Four lithium-ion cells in the calf of an artificial leg need a guard that keeps a fall from crushing them. Each leg has two such guards, mirrored about its midplane, so 1,200 a year. Take the axis of an upright 10 mm column on the midplane as datum, x outward and y back. The cells, 18.4 mm across and 65 long in 0.125 mm sleeves, stand at (10.45, −13.2), (27.9, −19.9), (23.7, 0) and (10.45, 13.2). The guard slides outward past the column and then back. A moving link reaches to y = −25.8 between x = 11.9 and 17.9. The carriage that drives it runs up and down in front of the guard and reaches to y = −23.9 as far out as x = 14.9; the frame reaches to y = −30.6 between x = 20 and 26, and at the guard's two ends, where its corners are rounded out, to y = −30.3. Two 2.5 mm leads climb outside, near (34.3, −8.2). The floor and ceiling are 69.5 mm apart, with a foam pad under the ceiling, into which the column flares with a radius of 3 mm. Welded strips of 0.3 mm and a 1 mm insulating tray close each end of the stack, and splash water must stay out.

The section is the same from end to end, so the guard is an extrusion of 6063-T6, sawn to length, bevelled at both ends and anodised. A milled or folded box would need seams or waste most of the block.

The wall is 1 mm and follows the cells in round lobes, 18.9 mm inside for sleeved cells of 18.65. An extruded bore of this size varies by about 0.2 mm either way, so the tightest length still leaves 0.05 mm of play. A wall of 1.1 mm would narrow the lobes to 18.7 mm, and the tightest length would then be 0.15 mm too small for its cells, or would scrape the sleeves; the outside must not grow instead, for the carriage passes it by 0.25 mm. The thinner wall has (1 / 1.1)² = 83% of the other's strength in bending, and nothing yet shows that it withstands a fall, so before the die is cut, a wire-cut sample with dummy cells must pass a drop test in the leg. Arched walls resist a blow better than flat ones, and they waste no room. Between the lobes the wall dips inward three times: in front for the link, outside for the two leads, and inside for the column, which it clears by 0.38 mm. The back is flat. With square ends the guard would come within 0.07 mm of the frame at both ends, and within 0.17 mm of the column at the top end, where the column flares. Both gaps are smaller than the 0.2 mm by which the extrusion varies, so the outer edge of both sawn ends is bevelled by 0.5 mm all round, which opens both gaps to about 0.3 mm.

The length is 65 + 2 × 0.3 + 2 × 1 = 67.6 mm, so the trays finish flush and the foam takes up the rest. Turned end over end, the same piece serves the other side, and one die is enough.

The model, in CadQuery:

```python
"""Cell case. A length of extrusion, the crush guard of four cells; turned over, it is the right one.
The column's axis stands at x = 0, y = 19.8 here, and the guard's lower end lies on z = 0."""

import math
import cadquery as cq

BASE_TOP = 93.5
CELL_LONG = 65
CELL_PITCH = 18.7
CELL_FIRST_Y = 6.6
CELL_FAN = (-21, 45)
PACK_WALL = 1
PACK_EASE = 0.1  # the lobes' inner radius is this much over half the pitch, for an extruded bore varies
PACK_BEVEL = 0.5
PACK_HOLLOWS = (2.5, 3, 8.5)
TRAY_THICK = 1
STRIP_THICK = 0.3
LOBE = CELL_PITCH / 2 + PACK_EASE + PACK_WALL
next_cell = lambda p, a: (p[0] + CELL_PITCH * math.cos(math.radians(a)), p[1] + CELL_PITCH * math.sin(math.radians(a)))
INNER_CELL = (LOBE, CELL_FIRST_Y)
OUTER_CELL, MIDDLE_CELL = (next_cell(INNER_CELL, a) for a in CELL_FAN)
BACK_CELL = next_cell(MIDDLE_CELL, 180 - CELL_FAN[1])
CELL_Z = BASE_TOP + TRAY_THICK + STRIP_THICK
PACK_TOP = CELL_Z + CELL_LONG + STRIP_THICK + TRAY_THICK


def cusp(a, b, out, along=0):
    """A place in the hollow between two cells, to the right of the line from a to b."""
    u, v = ((q - p) / math.dist(a, b) for p, q in zip(a, b))
    return (a[0] + b[0]) / 2 + out * v + along * u, (a[1] + b[1]) / 2 - out * u + along * v


def pack_outline(inset=0):
    """The left cell case's section: a lobe round each cell, a flat behind, and hollows for the link, the two leads and the column."""
    r, links = LOBE - inset, []
    for a, b, hollow in zip((INNER_CELL, OUTER_CELL, BACK_CELL), (OUTER_CELL, MIDDLE_CELL, INNER_CELL), PACK_HOLLOWS):
        out = math.sqrt((LOBE + hollow) ** 2 - math.dist(a, b) ** 2 / 4)
        centre, share = cusp(a, b, out), r / (LOBE + hollow)
        start, end = (
            (cell[0] + share * (centre[0] - cell[0]), cell[1] + share * (centre[1] - cell[1])) for cell in (a, b)
        )
        links.append((start, cusp(a, b, out - hollow - inset), end))
    first, second, last = links
    flat = [cusp(MIDDLE_CELL, BACK_CELL, r, s * CELL_PITCH / 2) for s in (-1, 1)]
    return (
        cq.Workplane("XY")
        .moveTo(*first[0])
        .threePointArc(first[1], first[2])
        .tangentArcPoint(second[0], relative=False)
        .threePointArc(second[1], second[2])
        .tangentArcPoint(flat[0], relative=False)
        .lineTo(*flat[1])
        .tangentArcPoint(last[0], relative=False)
        .threePointArc(last[1], last[2])
        .tangentArcPoint(first[0], relative=False)
        .close()
    )


case = (
    pack_outline()
    .extrude(PACK_TOP - BASE_TOP)
    .faces("|Z")
    .edges()
    .chamfer(PACK_BEVEL)  # clear of the frame's corners and the column's flare
    .cut(pack_outline(PACK_WALL).extrude(PACK_TOP - BASE_TOP))
)

result = case
```
